Between the two jaws of a machine vise, a chip cover needs a support at each side that also keeps chips out of the gap. Measurements are from the vise's middle, heights from its underside.

- The support stands on a flat way at height 79, which runs from x = 25.5 to 50. Inside 25.5 the way drops into a slot.
- The chip cover's underside is at height 90.
- One M6 screw comes down through the cover at x = 37 and threads into the body below the way.
- The jaws close to 24 mm apart and must never touch the support.
- A wedge moves up and down in the slot, out to x = 16.
- Coolant and chips all round; the load is only the screw's.
- 300 a year, two in each vise.

A plain block does this: 11 mm high to fill the space from way to cover, and 23.5 mm wide, so each closed jaw has 0.25 mm to spare. The screw hole has 0.3 mm of play to each side, so the post must be centred between the jaws before the screw is tightened. It reaches out to x = 50, the end of the way, and leaves little room for chips.

With a single screw, the block could turn and catch a jaw. So it extends inward to x = 22, and a lip there hangs 2 mm into the slot, 0.05 mm from its side. That stops it turning without a second screw or a dowel, and stays 6 mm clear of the wedge. The lip must be held against the slot's side while the screw is tightened: the hole's play could leave it 0.35 mm away, and the post could then turn 1.7° and move its outer corners 0.39 mm, into a closed jaw.

The hole is a 6.6 mm clearance hole, so the cover's own screw clamps cover and post to the body together. I mill it from C45 flat bar in two set-ups and phosphate it.

CAD program (OpenSCAD, mm):

```openscad
// Cover post. It stands on the right way; its lip hangs into the T-slot and keeps it from turning.

$fn = 96;

CLEAR_M6 = 6.6;
RUN = 0.05;  // running and locating fits
WAY_Z = 79;
JAW_W = 100;
NECK_W = 51;
CHIP_Z = 90;
EAR_W = 23.5;
EAR_X = 37;
POST_IN = 22;
POST_LIP = 2;
eps = 0.01;

// Side view, x across and z up: the post with its lip
module profile() {
    lip_x = NECK_W / 2 - RUN;
    polygon([
        [POST_IN, WAY_Z - POST_LIP],
        [lip_x, WAY_Z - POST_LIP],
        [lip_x, WAY_Z],
        [JAW_W / 2, WAY_Z],
        [JAW_W / 2, CHIP_Z],
        [POST_IN, CHIP_Z]
    ]);
}

module post() {
    difference() {
        rotate([90, 0, 0])
            linear_extrude(height = EAR_W, center = true)
                profile();
        translate([EAR_X, 0, WAY_Z - eps])
            cylinder(d = CLEAR_M6, h = CHIP_Z - WAY_Z + 2 * eps);
    }
}

post();
```
